Small gearboxes drive the wheels and brushes of a cleaning robot. Design the double gear that turns between the motor's pinion and the next gear.

Datum: inner face of the case, on this gear's axis; z toward the lid; mm.

- It runs on a fixed 2 mm steel pin between faces at z 0 and z 10. The lid has a groove round the pin, radii 1.7 to 3.1, 0.7 deep.
- Driven by a brass pinion: module 0.5, 12 teeth, profile shift +0.3, z 1.6 to 5.6, 14 away. Ratio 44:12.
- Drives a nylon wheel: module 0.6, 50 teeth, shift −0.3, z 6 to 9.2, 18.6 away. Ratio 50:12.
- Pressure angle 20°.
- Torque 18 mN m, peak 46; up to 2,300 rpm.
- Greased once for life; quiet.
- 200,000 a year.

Acetal suits both partners: it runs well on brass, and better on nylon than on itself. At 200,000 a year the gear is moulded in one piece.

The ratios and centres give 44 teeth of module 0.5 below and 12 of module 0.6 above. Twelve teeth would normally be undercut. A shift of +0.3 brings the limit down to 17 × 0.7 = 12, so the roots stay full. The large wheel takes −0.3 to match its pinion.

The wheel is 3 mm wide, z 2.4 to 5.4, within the brass pinion's length. The small teeth run on to z 9.85 and cover the nylon wheel. At peak they carry 46/3.6 = 13 N.

A 4.6 mm hub reaches down to z 0.15, which leaves 0.15 mm of play at each end. The bore is 2.12 mm, with a small lead-in. The wheel's lower face is cored 1.2 mm deep to even out the wall. The gate sits on the pinion's end, where its mark runs in the lid's groove.

CAD program (FreeCAD, mm):

```python
"""First gear."""

import math
import FreeCAD as App
import Part
from FreeCAD import Vector

DRAFT = 0.6  # on moulded walls, ribs and bosses
STAGES = [(0.5, 12, 44), (0.6, 12, 50), (0.8, 12, 44)]  # module, pinion, wheel
SHIFT, BACKLASH, END_PLAY, WHEEL_FACES = 0.3, 0.05, 0.15, [(2.4, 5.4), (6, 9.2), (1.45, 5.6)]
CASE_DEPTH = 10
PIN_D = 2


def tan(angle):
    return math.tan(math.radians(angle))


def polar(r, bearing):
    return Vector(r * math.cos(math.radians(bearing)), r * math.sin(math.radians(bearing)), 0)


def cone(d, z0, z1, draft=DRAFT):
    h = abs(z1 - z0)
    return Part.makeCone(d / 2, d / 2 - h * tan(draft), h, Vector(0, 0, z0), Vector(0, 0, 1 if z1 > z0 else -1))


def lead_in(shape, d, z, way, size=0.4):
    """Chamfers the mouth at height z of a bore that runs on toward way."""
    return shape.cut(cone(d + 2 * size, z, z + way * (size + 0.1), 45))


def gear_outline(module, teeth, shift, phase=0):
    """Involute teeth of 20 degrees; phase 0 puts a tooth on +x, phase 0.5 a gap."""
    pitch = module * teeth / 2
    base, tip, root = pitch * math.cos(math.radians(20)), pitch + module * (1 + shift), pitch - module * (1.25 - shift)

    def involute(r):
        a = math.acos(min(base / r, 1))
        return math.tan(a) - a

    def half(r):
        return math.degrees((module * (math.pi / 2 + 2 * shift * tan(20)) - BACKLASH) / (2 * pitch) + involute(pitch) - involute(r))

    start = max(base, root)
    radii, edges = (start, (start + tip) / 2, tip), []
    for k in range(teeth):
        mid, step = 360 * (k + phase) / teeth, 360 / teeth
        up, down = [polar(r, mid - half(r)) for r in radii], [polar(r, mid + half(r)) for r in radii[::-1]]
        feet = polar(root, mid - half(root)), polar(root, mid + half(root)), polar(root, mid + step - half(root))
        if root < base:
            edges.append(Part.LineSegment(feet[0], up[0]).toShape())
        edges += [Part.Arc(*up).toShape(), Part.LineSegment(up[2], down[0]).toShape(), Part.Arc(*down).toShape()]
        if root < base:
            edges.append(Part.LineSegment(down[2], feet[1]).toShape())
        edges.append(Part.LineSegment(feet[1], feet[2]).toShape())
    return Part.Face(Part.Wire(edges))


def pinion_teeth(stage):
    return gear_outline(*STAGES[stage][:2], SHIFT)


def wheel_teeth(stage):
    return gear_outline(STAGES[stage][0], STAGES[stage][2], -SHIFT, 0.5)


def web(shape, inner, outer, z0, z1):
    """Cores a wheel out between hub and rim."""
    h, base = z1 - z0, Vector(0, 0, z0)
    hub = Part.makeCone(inner, inner + 0.1, h, base)
    return shape.cut(Part.makeCone(outer, outer - 0.1, h, base).cut(hub))


low, top = WHEEL_FACES[0]
wheel = wheel_teeth(0).translated(Vector(0, 0, low)).extrude(Vector(0, 0, top - low))
pinion = pinion_teeth(1).translated(Vector(0, 0, top)).extrude(Vector(0, 0, CASE_DEPTH - END_PLAY - top))
wheel = web(wheel, 3, 8.5, low, low + 1.2)
part = wheel.multiFuse([pinion, cone(4.6, low, END_PLAY)]).removeSplitter()
part = part.cut(Part.makeCylinder((PIN_D + 0.12) / 2, CASE_DEPTH))
part = lead_in(part, PIN_D + 0.12, END_PLAY, 1, 0.3)

result = part.removeSplitter()
Part.show(result)
```
